A drone turns spray liquid into drops on a spinning disc: up to 2.6 litres a minute at 16,000 rpm for fine drops, and 11 litres at 3,800 rpm for coarse ones, at 0.08 N m either way. The disc hangs on a nearly vertical 6 mm shaft with a flat 2.5 mm from its axis, between a shoulder and an M5 nut 10 mm below it; liquid falls on it 9 to 18 mm from the axis, from a housing whose lower edge is 13 mm above the nut's face. Pesticides and grit run over it all day, dealers swap it with a spanner, and two a drone make 16,000 a year.

Torque fixes the size: mass flow × speed × radius² is 0.183 × 398 × 0.033² = 0.08 N m, so the disc is 66 mm across. At 16,000 rpm its rim runs at 55 m/s, which stresses the plastic by roughly 1,410 × 55² = 4.3 MPa.

Acetal is used because it hardly swells in water, so balance and bore hold, and moulding repeats the form exactly.

Liquid lands on a flat floor 2.2 mm thick and climbs a shallow cone to the rim. From a radius of 18 mm, 24 ribs take hold of it, so that it reaches rim speed and doesn't slip, and leaves in even threads.

The hub is 10 mm high, to be clamped between shoulder and nut, and its D-shaped bore takes the torque on the shaft's flat.

The part in CadQuery (millimetres):

```python
"""Spray disc."""

import math
import cadquery as cq

DRAFT = 1
PIN_DRAFT = 0.6
DISC_D = 66

r = DISC_D / 2

disc = (
    cq.Workplane("XZ")
    .polyline([(0, 0), (20, 0), (r, 4), (r, 5.5), (20, 2.2), (6, 2.2), (5.6, 10), (0, 10)])
    .close()
    .revolve(360, (0, 0), (0, 1))
    .edges("%CIRCLE")
    .edges(cq.selectors.RadiusNthSelector(1))
    .fillet(1.5)
)

# ribs that lead the liquid to the rim
rib = (
    cq.Workplane("XY", origin=(0, 0, 2))
    .polyline([(18, -0.6), (r - 1, -0.9), (r - 1, 0.9), (18, 0.6)])
    .close()
    .extrude(5.5, taper=DRAFT)
)
for k in range(24):
    disc = disc.union(rib.rotate((0, 0, 0), (0, 0, 1), 360 * k / 24))

underside = (
    cq.Workplane("XZ")
    .polyline([(20, 0), (r, 0), (r, 4)])
    .close()
    .revolve(360, (0, 0), (0, 1))
)
disc = disc.cut(underside)

d, flat = 6.25, 2.65
half = math.sqrt((d / 2) ** 2 - flat**2)
d_bore = (
    cq.Workplane("XY", origin=(0, 0, 10))
    .moveTo(flat, -half)
    .lineTo(flat, half)
    .threePointArc((-d / 2, 0), (flat, -half))
    .close()
    .extrude(-10, taper=PIN_DRAFT)
)
disc = disc.cut(d_bore)

result = disc
```
